A 1 kW servo motor needs its shaft. Zero is the mounting face, positive into the motor.

- -35 to -5: clamp coupling, plain 16 h6; M5 thread in the end, for a screw reaching 12 deep.
- -2.5 to 4.5: lip seal for an 18 mm journal.
- 6.5 to 20.5: bearing 6204 (20 mm bore), which locates the shaft both ways.
- 32 to 123: two rotor cores, bore 22.015, with a 6 mm keyway; a 3 mm ring of 22 H7 bore at each end.
- 129.5 to 140.5: bearing 6202 (15 mm bore).
- 142.7: seat for the encoder hub's shim. The hub has an 8 H6 bore, 9.5 deep, and an M3 screw through its closed end. It must run true with the bearings.

Loads are 350 N sideways at -25, 200 N along, and 12.5 N m, at up to 5,000 rpm. Make 6,000 a year.

The largest step, a 26 mm collar, lies between front bearing and rotor. From there the diameters fall both ways, so rotor, bearings and encoder hub each stop on a shoulder.

The shaft is C45, turned from bar. The seal's track is hardened. All seats and the 8 g5 encoder stub are ground between the same centres, which makes the stub run true with the bearings.

Stress is low. At the 18 mm journal the side load bends with 350 × 28.5 mm = 10 N m, or 17 N/mm²; peak torque gives 15.5 N/mm² in the 16 mm end. The coupling and bearing bores set the diameters, not strength.

A 1.3 mm groove takes a retaining ring outside the front bearing, which with the collar locates the shaft both ways. The rotor's seat is 22.04, a press fit in the cores. One keyway, 80 long and 3.5 deep, reaches into both cores and lines them up.

The part in build123d (millimetres):

```python
"""Shaft. z runs along it toward the coupling, and the mounting face is at z = 166: the brief's place p lies at z = 166 - p."""

from math import radians, tan
from build123d import *

LENGTH = 166  # z of the mounting face, on the motor's flange
RING_EDGE = 0.3
TAP_DRILL = {3: 2.5, 4: 3.3, 5: 4.2}
DRILL_POINT = 140
SHAFT_D, SHAFT_OUT, SHAFT_USABLE, SHAFT_PLAY = 16, 35, 30, 0.006
CENTRE_D, END_THREAD = 8, 5
END_TAP_DEPTH, END_DRILL_DEPTH = 14, 17
SEAL_BORE = 18
FRONT_BEARING, REAR_BEARING = (20, 47, 14), (15, 35, 11)
JOURNAL_GRIP = 0.012
FRONT_BEARING_SUNK = 6.5  # under the flange face
SHAFT_GROOVE_D = 19
SHAFT_GROOVE_W = 1.3
LAMINATIONS = 182
LAMINATION_T = 0.5
STACK_Z = 43
SEAT_D, COLLAR_D, REAR_SHOULDER_D, REAR_SHOULDER_H = 22, 26, 19, 3.5
SEAT_GRIP = 0.04
KEY_GRIP = 0.02
BALANCE_T = 3
KEY_W = 6
KEY_L = 80
KEY_SHAFT_DEPTH = 3.5
TAIL_D, STUB_D, STUB_PLAY, STUB_Z, STUB_END_Z = 12, 8, 0.008, 23.3, 14  # 8 g5, ground with the journals
STUB_CENTRE_D, STUB_TAP_DEPTH, STUB_DRILL_DEPTH = 5.3, 8.5, 10  # DIN 332 D M3
STACK_L = LAMINATIONS * LAMINATION_T
STACK_TOP = STACK_Z + STACK_L
FRONT_BEARING_TOP = LENGTH - FRONT_BEARING_SUNK
FRONT_BEARING_Z = FRONT_BEARING_TOP - FRONT_BEARING[2]
REAR_BEARING_TOP = STACK_Z - BALANCE_T - REAR_SHOULDER_H
REAR_BEARING_Z = REAR_BEARING_TOP - REAR_BEARING[2]
TIP_Z = LENGTH + SHAFT_OUT
DOWN = (Align.CENTER, Align.CENTER, Align.MAX)


def lean(height, draft):
    """How far a drafted wall leans over a height."""
    return height * tan(radians(draft))


def half_section(points, rounds=()):
    """A section (r, z) to revolve about z; rounds gives (index of a corner, radius)."""
    with BuildSketch(Plane.XZ) as section:
        Polygon(*points, align=None)
        for corner, radius in rounds:
            fillet(section.vertices().sort_by_distance((*points[corner], 0))[0], radius)
    return section.sketch


def tapped_hole(d, tap_depth, drill_depth):
    """A blind tapped hole that goes down from z = 0."""
    core = TAP_DRILL[d] / 2
    with BuildPart() as hole:
        revolve(half_section([(0, 0), (d / 2, 0), (d / 2, -tap_depth), (core, -tap_depth), (core, -drill_depth),
                              (0, -drill_depth - lean(core, 90 - DRILL_POINT / 2))]))
    return hole.part


def side_plane(x, z):
    """A plane that faces +x, for the keyway: its x runs across the shaft, its y along it toward the coupling."""
    return Plane((x, 0, z), x_dir=(0, 1, 0), z_dir=(1, 0, 0))


def shaft_steps():
    """Diameter and upper end of each step, from the encoder's stub to the tip."""
    return [(STUB_D - STUB_PLAY, STUB_Z), (TAIL_D, REAR_BEARING_Z), (REAR_BEARING[0] + JOURNAL_GRIP, REAR_BEARING_TOP),
            (REAR_SHOULDER_D, STACK_Z - BALANCE_T), (SEAT_D + SEAT_GRIP, STACK_TOP + BALANCE_T), (COLLAR_D, FRONT_BEARING_Z),
            (FRONT_BEARING[0] + JOURNAL_GRIP, FRONT_BEARING_TOP + 3), (SEAL_BORE, TIP_Z - SHAFT_USABLE), (SHAFT_D - SHAFT_PLAY, TIP_Z)]


def shaft_contour():
    """The points (r, z) of each step, with a chamfer on each edge that a piece is pushed over."""
    steps, edge = shaft_steps(), RING_EDGE
    contour, start = [], STUB_END_Z
    for k, (d, end) in enumerate(steps):
        r = d / 2
        foot = [(r - edge, start), (r, start + edge)] if k == 0 or d > steps[k - 1][0] else [(r, start)]
        head = [(r, end - edge), (r - edge, end)] if k + 1 == len(steps) or d > steps[k + 1][0] else [(r, end)]
        contour.append(foot + head)
        start = end
    return contour


with BuildPart() as shaft:
    revolve(half_section([(0, STUB_END_Z), *sum(shaft_contour(), []), (0, TIP_Z)]))
    with Locations((0, 0, TIP_Z)):
        add(tapped_hole(END_THREAD, END_TAP_DEPTH, END_DRILL_DEPTH), mode=Mode.SUBTRACT)
        Cone(END_THREAD / 2, CENTRE_D / 2, lean((CENTRE_D - END_THREAD) / 2, 60), align=DOWN, mode=Mode.SUBTRACT)
    # Ring groove, keyway, and the rear centre with the encoder's thread
    with BuildSketch(Plane.XY.offset(FRONT_BEARING_TOP)):
        Circle(COLLAR_D / 2)
        Circle(SHAFT_GROOVE_D / 2, mode=Mode.SUBTRACT)
    extrude(amount=SHAFT_GROOVE_W, mode=Mode.SUBTRACT)
    with BuildSketch(side_plane(SEAT_D / 2 - KEY_SHAFT_DEPTH, STACK_Z + STACK_L / 2)):
        SlotOverall(KEY_L, KEY_W - KEY_GRIP, rotation=90)
    extrude(amount=KEY_W, mode=Mode.SUBTRACT)
    with Locations(Location((0, 0, STUB_END_Z), (180, 0, 0))):
        add(tapped_hole(3, STUB_TAP_DEPTH, STUB_DRILL_DEPTH), mode=Mode.SUBTRACT)
        Cone(3 / 2, STUB_CENTRE_D / 2, lean((STUB_CENTRE_D - 3) / 2, 60), align=DOWN, mode=Mode.SUBTRACT)

result = shaft.part
```
